- Carries a floor robot's bumper shell and four sensors, and lets them move 4 mm back at a knock. A knock at one side must trip that side's switch first.
- Datum: robot centre on the floor; x left, y back, z up. Angles are from straight ahead about (0, −2), left positive.
- Deck face z 54.5. Deck and chassis end in front at radius 164 about (0, 0). Three 5.8 mm posts at (0, −155) and (±100, −118) end at z 57.4 under 9 mm washers.
- Shell: four bosses at radius 170.5, ±22° and ±70°, undersides z 57.2, for 2.9 mm screws. Its inside radius is 178 at z 57 and 184 below z 35.
- Drop sensors, 16 × 6, at radius 172.3, −61°, 0°, 61°, flange z 20. Wall sensor, 26 × 6, at −45°, flange z 33. Each has a 2.2 mm screw 3.6 beyond its left end.
- Two 6 mm springs at x ±52, z 60.5, ending at y −148; 1 N each.
- Slotted switches at x ±34: front y −141, slot 5 wide, top z 60.5.
- Splashes; 100,000 a year.

One moulding can hold shell, sensors, springs and switch vanes in their places, so I mould it in ABS. A curved shelf 2.5 mm thick lies between deck and washers, with a skirt turned down at its outer edge. The skirt stiffens the arc and ties in the sensor sockets, which hang from the shelf to z 20 and z 33.

The shelf slides on the posts in slots 9.8 mm long: 5.8 for the post and 4 for the travel. The middle slot is 6.1 mm wide and guides. The outer two are 7.7 mm wide, so the carrier can swing. A knock at one side leaves the far slot against its post, and that side's vane moves back about twice as far as the other, so its switch trips first. The vanes are 1.8 mm thick in the 5 mm switch slots, which leaves room for the swing.

Small pegs centre the springs. Notches in the shelf below them let the mould form the pegs without slides.

The model, in CadQuery:

```python
"""Bumper carrier."""

import math
import cadquery as cq

WALL = 2.5
RIB = 1.4
DRAFT = 0.6
CLEAR = 3.2
SMALL_PILOT = 1.75
SMALL_BOSS = 5.2
DECK = 54.5
BUMPER_Y = -2
BUMPER_TRAVEL = 4
SHELF, SHELF_R, SHELF_SPAN = DECK + 0.2, (153.5, 176.5), 74
SHELF_TOP = SHELF + WALL
CARRIER_SCREW_R, CARRIER_SCREW_ANGLES = 170.5, (-70, -22, 22, 70)
GUIDES, GUIDE_D, GUIDE_YAW = [(0, -155), (100, -118), (-100, -118)], 5.8, 1.6
SENSOR_R, CLIFF_ANGLES, WALL_ANGLE = 172.3, (-61, 0, 61), -45
CLIFF_SENSOR, WALL_SENSOR, SENSOR_LUG, CLIFF_Z, WALL_Z = (16, 6), (26, 6), 3.6, 20, 33  # housings and their sockets' mouths
RETURN_X, RETURN_Y, RETURN_Z = (52, -52), (-148, -128), 60.5  # bumper springs
OPTO_X = (-34, 0, 34)
OPTO_Y = -141


def lean(height):
    """How far a drafted wall moves sideways over a height."""
    return height * math.tan(math.radians(DRAFT))


def ahead(r, angle, z):
    """A workplane on the bumper, so many degrees from straight ahead toward the left."""
    c, s = math.cos(math.radians(angle)), math.sin(math.radians(angle))
    return cq.Workplane(cq.Plane(origin=(r * s, BUMPER_Y - r * c, z), xDir=(c, s, 0), normal=(0, 0, 1)))


def tile(wide, deep, radius, grow=0):
    """A rounded rectangle about its middle."""
    return cq.Sketch().rect(wide + 2 * grow, deep + 2 * grow).vertices().fillet(radius + grow)


SOCKETS = [(CLIFF_SENSOR, a, CLIFF_Z) for a in CLIFF_ANGLES] + [(WALL_SENSOR, WALL_ANGLE, WALL_Z)]


def make_bumper_carrier():
    # Shelf and skirt
    bottom = CLIFF_Z + 1
    inside = SHELF_R[1] - WALL - 0.2
    part = (
        cq.Workplane("XZ", origin=(0, BUMPER_Y, 0))
        .polyline([
            (SHELF_R[0], SHELF),
            (SHELF_R[0], SHELF_TOP),
            (SHELF_R[1], SHELF_TOP),
            (SHELF_R[1] - lean(SHELF_TOP - bottom), bottom),
            (inside + lean(SHELF - bottom), bottom),
            (inside, SHELF),
        ])
        .close()
        .revolve(360, (0, 0, 0), (0, 1, 0))
    )
    part = part.cut(
        ahead(SHELF_R[1], WALL_ANGLE, CLIFF_Z)
        .rect(WALL_SENSOR[0] + 16, 14)
        .extrude(WALL_Z + 1 - CLIFF_Z, taper=DRAFT)
    )
    for a in (-54, -36, -29, -14, -7, 7, 14, 29, 36, 45, 54):
        part = part.union(
            ahead(SHELF_R[1] - 4.5, a, SHELF).rect(RIB + 0.3, 5.3).extrude(CLIFF_Z + 4 - SHELF, taper=0.52)
        )

    # Open behind the bumper, with drafted ends
    span = math.radians(SHELF_SPAN)
    end_x, end_y = 260 * math.sin(span), BUMPER_Y - 260 * math.cos(span)
    behind = [(0, BUMPER_Y), (end_x, end_y), (260, 220), (-260, 220), (-end_x, end_y)]
    part = part.cut(
        cq.Workplane("XY")
        .polyline(behind).close()
        .workplane(offset=60)
        .center(0, lean(60) / math.sin(span))
        .polyline(behind).close()
        .loft(ruled=True)
    )

    # The outer slots are wider, so that a knock on one side swings it and trips that side's switch first
    for x, y in GUIDES:
        wide, deep = GUIDE_D + 0.3 + GUIDE_YAW * bool(x), GUIDE_D + BUMPER_TRAVEL
        guide = cq.Workplane("XY", origin=(x, y - BUMPER_TRAVEL / 2, SHELF))
        part = part.union(guide.rect(wide + 6, deep + 6).extrude(WALL).edges("|Z").fillet(GUIDE_D / 2 + 3))
        guide = cq.Workplane("XY", origin=(x, y - BUMPER_TRAVEL / 2, SHELF))
        part = part.cut(guide.rect(wide, deep).extrude(WALL).edges("|Z").fillet(GUIDE_D / 2))

    for size, angle, mouth in SOCKETS:
        height = SHELF_TOP - mouth
        screw = size[0] / 2 + SENSOR_LUG
        housing = (
            ahead(SENSOR_R, angle, SHELF_TOP)
            .placeSketch(
                tile(*size, 1, 1.75),
                tile(*size, 1, 1.75 - lean(height)).moved(cq.Location((0, 0, -height))),
            )
            .loft(ruled=True)
        )
        boss, rise = SMALL_BOSS + 0.2, SHELF + 1 - mouth
        top = boss + 2 * lean(rise)
        lug = (
            ahead(SENSOR_R, angle, mouth)
            .center(screw / 2, 0)
            .slot2D(screw + boss, boss)
            .workplane(offset=rise)
            .slot2D(screw + top, top)
            .loft(ruled=True)
        )
        pilot = ahead(SENSOR_R, angle, mouth).center(screw, 0).circle(SMALL_PILOT / 2).extrude(5.5)
        relief = (
            ahead(SENSOR_R, angle, mouth + 7)
            .center(screw, 0)
            .circle(1.3)
            .extrude(height - 7, taper=-DRAFT)
        )
        socket = (
            ahead(SENSOR_R, angle, mouth)
            .placeSketch(
                tile(*size, 1),
                tile(*size, 1, -lean(height)).moved(cq.Location((0, 0, height))),
            )
            .loft(ruled=True)
        )
        part = part.union(housing).union(lug).cut(pilot).cut(relief).cut(socket)

    for a in CARRIER_SCREW_ANGLES:
        part = part.cut(ahead(CARRIER_SCREW_R, a, SHELF).circle(CLEAR / 2).extrude(WALL))

    # Spring seats, and the vanes that dip into the optical switches
    for x in RETURN_X:
        seat = (
            cq.Workplane("XY", origin=(x, RETURN_Y[0] - WALL / 2, SHELF_TOP))
            .rect(10, WALL)
            .extrude(RETURN_Z + 4 - SHELF_TOP, taper=DRAFT)
        )
        notch = cq.Workplane("XY", origin=(x, RETURN_Y[0] + 3, SHELF)).rect(4, 6).extrude(WALL)
        peg = cq.Workplane("XY", origin=(x, RETURN_Y[0] + 1, RETURN_Z)).box(3.2, 4, 2.8)
        part = part.union(seat).cut(notch).union(peg)
    vane_y = (-157, OPTO_Y + 1.8)
    for x in OPTO_X[::2]:
        middle, deep = sum(vane_y) / 2, vane_y[1] - vane_y[0]
        root = cq.Workplane("XY", origin=(x, middle, SHELF + 1.2)).rect(1.8, deep).extrude(WALL - 1.2)
        vane = (
            cq.Workplane("XY", origin=(x, middle, SHELF_TOP))
            .rect(1.8, deep)
            .extrude(DECK + 6 - SHELF_TOP, taper=DRAFT)
        )
        part = part.union(root).union(vane)
    return part


result = make_bumper_carrier()
```
